A bench microscope has a hollow cast frame, open underneath. This part closes it, carries the lamp's circuit board and stands on the feet. Sizes in mm from the optical axis, y away from the user.
- Frame rim: y -113 to 181; half width 48 at y -100, 53 at y 45, 65 at y 90, 66 at y 120 and 73.8 at y 175. Follow it and cover the hollow.
- M3 threads in the rim at (±40, -78), (±45, 42) and (±62, 140).
- Circuit board above, on four bought self-clinching standoffs with 4.2 shanks at (±26, 79) and (±26, 111).
- Rubber feet, 16 diameter, glued below at (±35, -98) and (±64, 163), each centred within 10 of the rim's inner edge.
- Instrument 7 kg, specimen up to 1.5 kg.
- The stage above is wiped with water and 70% ethanol, and nothing is sealed.
- 1,000 a year.

The rim it closes lies in one plane, so it is a flat sheet, laser-cut with no bends and no tooling. I use 1.5 mm galvanised steel: the standoffs can be pressed into it, and zinc protects its faces from damp.

The outline follows the frame's rim, 291.5 mm long and about 147 mm wide at the back, with 6 mm corners.

The feet carry (7 + 1.5) x 9.81 = 83 N, or 21 N each if shared evenly. Each foot is at most 10 mm from the rim, so the sheet bends under 210 N mm. A strip 20 mm wide then sees 210 x 6/(20 x 1.5²) = 28 MPa, which needs no ribs.

Six 3.4 mm holes clear the M3 screws, and four of 4.2 mm take the standoffs. Liquid that gets in from the stage would collect on the plate, so two 4 mm drains lie on the centre line, 40 mm before and behind the axis.

The model, in OpenSCAD:

```openscad
// Bottom plate.

$fn = 96;

eps = 0.01;

// Places on a grid
function spots(xs, ys) = [for (x = xs, y = ys) [x, y]];

CLEAR_3 = 3.4;  // clearance hole for an M3 screw

FOOT_H = 4.5;
PLATE_T = 1.5;
RIM_Z = FOOT_H + PLATE_T;
PLATE_SCREWS = concat(
    spots([-40, 40], [-78]),
    spots([-45, 45], [42]),
    spots([-62, 62], [140])
);
BOARD = [0, 95];
BOARD_HOLES = spots([-26, 26], [-16, 16]);

// Rounds the outer corners, then the inner ones
module rounded(r) {
    offset(r = -r) offset(delta = r)
        offset(r = r) offset(delta = -r)
            children();
}

module prism(corners, z0, z1, r) {
    translate([0, 0, z0])
        linear_extrude(height = z1 - z0)
            rounded(r)
                polygon(corners);
}

// Holes right through the plate
module holes(places, d) {
    for (p = places)
        translate([p[0], p[1], FOOT_H - eps])
            cylinder(d = d, h = PLATE_T + 2 * eps);
}

side = [[20, -111.5], [46, -107], [50, 45], [62, 90], [74.5, 180]];
other_side = [for (i = [len(side) - 1 : -1 : 0]) [-side[i][0], side[i][1]]];

difference() {
    prism(concat(side, other_side), FOOT_H, RIM_Z, 6);
    holes(PLATE_SCREWS, CLEAR_3);
    holes(spots([0], [-40, 40]), 4);  // drains
    translate(BOARD) holes(BOARD_HOLES, 4.2);
}
```
